When the hood of a sweeping robot is shut, a coded magnet must hang level, 3 mm above a fixed safety switch that works up to 5 mm, and this piece holds it there from the hood. The magnet's case is 36 × 26 mm and is held from below by two M4 × 8 screws, 22 mm apart, with 2 mm of case under their heads; straight above its mounting face, about 65 mm up, is the hood's inner skin, formed ABS that slopes up to the rear, bulges slightly inward, and may not be drilled. The magnet weighs 20 g, the hood is shut by hand many times a week, and 200 are needed a year.

One end must be flat and level, the other must fit a sloping, bulging skin that can take no screws. At this number a mould isn't worth making, so I print the post in PA12 powder and let its top follow the hood's inner face, with 0.18 mm left for adhesive, measured upright; square to the sloping skin that is about 0.14 mm.

The foot is 36 × 12 mm, as long as the magnet's case. Going up, the post thickens toward 24 mm in depth, because the bonded end takes the jolt when the hood is shut and wants the larger glued area.

Plastic threads would wear when the magnet is changed, so two 5 mm holes, 9 mm deep, take melted-in M4 inserts. An M4 × 8 screw enters 6 mm after the case, the length of the insert, with room beyond. Around each hole 3.5 mm of wall remains at the foot.

The model, in CadQuery:

```python
"""Reed post. Hangs from the hood, and carries the switch's actuator, the coded magnet.

The origin is the robot's, on the floor under its drive axle: x to its left, y to the rear, z up.
The magnet's mounting face is centred at x -150, y -348, z 319."""

from math import cos, hypot, radians, sin
import cadquery as cq

SIDES = (1, -1)
LEFT = (1, 0, 0)
BOND = 0.18  # adhesive on the side of a formed shell that no tool touches
WALL = 3
NOSE_R = 128
TAIL_R = 100
SEAM_Z, SEAM_SLOPE = 346, 5.2  # the hood's rim lies in one plane
BAND = [(0, 303.5, 0.5, -408, 446, NOSE_R, TAIL_R, 303.5), (35, 274, 19, -387, 440, 90, 92, 261), (70, 238, 40, -357, 430, 80, 84, 232), (105, 198, 60, -323, 417, 80, 78, 200), (140, 156, 78, -286, 402, 84, 72, 156)]
BROW = [(0, -333, 411, -420, 362), (60, -333, 411, -420, 362), (120, -332, 411, -419, 362), (180, -320, 404, -409, 348), (240, -287, 393, -383, 328), (300, -254, 400, -361, 340)]
BROW_HOLLOW = 7
INSERT_D = 5
DECK_Z = 290
REED, REED_AT, REED_HOLES, REED_GAP = (36, 26, 13), (-150, -348), 22, 3  # the hood's switch, and its actuator above it


def leaning(origin, angle):
    """A level plane, turned about x: by a positive angle it rises toward the rear."""
    return cq.Plane(origin, LEFT, (0, -sin(radians(angle)), cos(radians(angle))))


SEAM = leaning((0, 0, SEAM_Z), SEAM_SLOPE)


def slope(rows, k, value):
    """How much longer an inset is in the plane of row k than square to the face."""
    a, b = rows[max(k - 1, 0)], rows[min(k + 1, len(rows) - 1)]
    return hypot(1, (value(b) - value(a)) / (b[0] - a[0]))


def band_plan(end, bow, nose, tail, nose_r, tail_r, start):
    middle = (nose + tail) / 2
    return (
        cq.Sketch()
        .segment((-start, nose), (start, nose))
        .arc((start, nose), (end + bow, middle), (end, tail))
        .segment((end, tail), (-end, tail))
        .arc((-end, tail), (-end - bow, middle), (-start, nose))
        .assemble()
        .vertices("<Y")
        .fillet(nose_r)
        .reset()
        .vertices(">Y")
        .fillet(tail_r)
        .reset()
    )


def band_row(k, inset):
    _, end, bow, nose, tail, nose_r, tail_r, start = BAND[k]
    side, waist, front, rear, cheek = (inset * slope(BAND, k, f) for f in (lambda r: r[1] + r[2] / 4, lambda r: r[1] + r[2], lambda r: r[3], lambda r: r[4], lambda r: r[7] + r[2] / 4))
    return end - side, bow + side - waist, nose + front, tail - rear, nose_r - cheek, tail_r - side, start - cheek


def band(inset):
    plans = [band_plan(*band_row(k, inset)).moved(cq.Location(cq.Vector(0, 0, row[0]))) for k, row in enumerate(BAND)]
    return cq.Workplane(SEAM).placeSketch(*plans).loft()


def brow(inset):
    """What is cut away above the nose."""
    rows = [(-x, *rest) for x, *rest in BROW[:0:-1]] + BROW
    sections = []
    for k, (x, y1, z1, y0, z0) in enumerate(rows):
        along = cq.Vector(0, y1 - y0, z1 - z0)
        up = cq.Vector(0, -along.z, along.y).normalized()
        middle = cq.Vector(x, (y0 + y1) / 2, (z0 + z1) / 2) - up * (inset * slope(rows, k, lambda r: up.dot(cq.Vector(0, r[1] + r[3], r[2] + r[4])) / 2))
        low, high = (middle + along * t + up * (BROW_HOLLOW * (4 * t * t - 1)) for t in (-0.85, 0.85))
        edges = [
            cq.Edge.makeThreePointArc(low, middle - up * BROW_HOLLOW, high),
            cq.Edge.makeLine(high, high + up * 90),
            cq.Edge.makeLine(high + up * 90, low + up * 90),
            cq.Edge.makeLine(low + up * 90, low),
        ]
        sections.append(cq.Wire.combine(edges)[0])
    return cq.Workplane(obj=cq.Solid.makeLoft(sections))


REED_SCREWS = [(s * REED_HOLES / 2, 0) for s in SIDES]
HOOD_ACTUATOR = (*REED_AT, DECK_Z + 2 * REED[2] + REED_GAP)

foot = cq.Sketch().rect(REED[0], 12).vertices().fillet(3).reset()
head = cq.Sketch().rect(REED[0], 24).vertices().fillet(3).reset()
inserts = cq.Workplane("XY", origin=HOOD_ACTUATOR).pushPoints(REED_SCREWS).circle(INSERT_D / 2).extrude(9)

post = (
    cq.Workplane("XY", origin=HOOD_ACTUATOR)
    .placeSketch(foot, head.moved(cq.Location(cq.Vector(0, 0, 80))))
    .loft()
    .intersect(band(WALL).translate((0, 0, -BOND)))
    .cut(brow(WALL).translate((0, 0, -BOND)))
    .cut(inserts)  # for M4 inserts
)

result = post
```
